We need a trailing arm for a tracked robot's suspension, 2,100 a year.

It swings between two plates 27 apart, 4.3 degrees down and 9 up from its drawn place. Measure from the pivot, x toward the wheel and y above that line:
- Pivot: two bushes, 18 outside, with flanges 3 thick against the arm's faces; they need grease
- Wheel hub, 35 across, pressed in at x 154
- Coil spring, 25 across, its foot at (68, 3), leaning so that its seat slopes up 24 degrees toward the wheel
- A fixed 10 mm stop pin at x 28, y 0, which ends the swing both ways
- On the first arm only, a fixed 16 mm spacer at (68, −26), to be cleared

The spring gives 405 N at the wheel at full bump. Allow 1.2 kN for blows, with the arm then 27 degrees below level. Mud and water get everywhere.

Bushes with 3 mm flanges leave 21 of the 27 mm gap, so the arm is 20 thick and has 0.5 play a side. One thickness throughout means it can be cut from plate by water jet; a laser would leave fine cracks in the edges of 7075. The three bores are then machined in one holding, which keeps pivot and wheel parallel.

The stop is a 16.5 hole round the 10 mm pin: crossing it takes 13.3 degrees, the whole swing.

The spring stands in a pocket 3 deep on a sloping ledge. Under it only 12.8 of height is left, the weakest section. A 1.2 kN blow bends it with 1,070 N × 88 mm, or about 175 MPa over 546 mm³. 7075-T6 yields near 480, which leaves a factor of 2.7.

Below the ledge the underside steps up from 17 to 11 below the line. At full droop that clears the spacer by over 1 mm; without the step they would touch. An M6 hole from below takes a grease nipple.

The part in build123d (millimetres):

```python
"""Arm."""

import math
from build123d import *

SIDES = (-1, 1)
EDGE = 0.5  # lead-in chamfer of the bores for bushes and hub
WHEEL_HUB_D = 35
POCKET_PLAY = 0.6
ARM_RUN, ARM_DROP, ARM_T = 125, 90, 20
ARM_L, ARM_ANGLE = math.hypot(ARM_RUN, ARM_DROP), math.degrees(math.atan2(ARM_DROP, ARM_RUN))
ARM_HUB_R, ARM_BOSS_R, ARM_WAIST, ARM_BELLY, ARM_NECK, ARM_FILLET = 17, 21.5, 11, 58, 68, 5  # the neck clears the spacer at the first arm
ARM_PAD, ARM_POCKET = 32, 3  # the ledge under the spring
ARM_BUSH = (12, 18, 24, 12)
STOP_R = 28
STOP_PIN_D = 10
STOP_HOLE = 16.5
BUMP = 9  # the arms are drawn as the robot stands, unladen
DROOP = 2 * math.degrees(math.asin((STOP_HOLE - STOP_PIN_D) / 2 / STOP_R)) - BUMP
STOP_CENTRE = polar(STOP_R * math.cos(math.radians(DROOP + BUMP) / 2), (DROOP - BUMP) / 2)
SEAT_AT, SPRING_LEAN = (72, 33), 12  # the screw of the spring's upper seat, aft of the pivot and above it with the robot level, not along the arm; so leaning, the spring bends in an even arc
SPRING_D = 25
SPRING_L = 65
SEAT_H = 14
SPRING_FOOT = Rot(0, 0, ARM_ANGLE) * Pos(SEAT_AT) * Rot(0, 0, -SPRING_LEAN) * Pos(0, -SEAT_H / 2 - SPRING_L)  # on the arm; y runs up the spring


def mouths(part, *diameters):
    """The round edges of these sizes."""
    return part.edges().filter_by(GeomType.CIRCLE).filter_by(lambda edge: any(abs(2 * edge.radius - d) < 0.001 for d in diameters))


ARM_NIPPLE = Pos(0, -ARM_HUB_R) * Rot(90, 0, 0)  # feeds the room between the two bushes

heel, toe = [tuple((SPRING_FOOT * Pos(s * ARM_PAD / 2, ARM_POCKET)).position)[:2] for s in SIDES]
edge = [(0, -ARM_HUB_R), (ARM_BELLY, -ARM_HUB_R), (ARM_NECK, -ARM_WAIST), (ARM_L, -ARM_WAIST), (ARM_L, ARM_WAIST), toe, heel, (STOP_R + 8, ARM_HUB_R), (0, ARM_HUB_R)]
with BuildPart() as arm:
    with BuildSketch() as flat:
        Polygon(*edge, align=None)
        fillet(flat.vertices().filter_by_position(Axis.X, STOP_R, ARM_NECK + 1), ARM_FILLET)
        Circle(ARM_HUB_R)
        with Locations((ARM_L, 0)):
            Circle(ARM_BOSS_R)
    extrude(amount=ARM_T / 2, both=True)
    Hole(ARM_BUSH[1] / 2)
    with Locations(STOP_CENTRE):
        Hole(STOP_HOLE / 2)
    with Locations((ARM_L, 0)):
        Hole(WHEEL_HUB_D / 2)
    chamfer(mouths(arm.part, ARM_BUSH[1], WHEEL_HUB_D), EDGE)
    with Locations(SPRING_FOOT * Pos(0, ARM_POCKET) * Rot(-90, 0, 0)):
        Hole((SPRING_D + POCKET_PLAY) / 2, ARM_POCKET)  # the spring stands in this pocket
    with Locations(ARM_NIPPLE):
        Hole(6 / 2, ARM_HUB_R)

result = arm.part
```
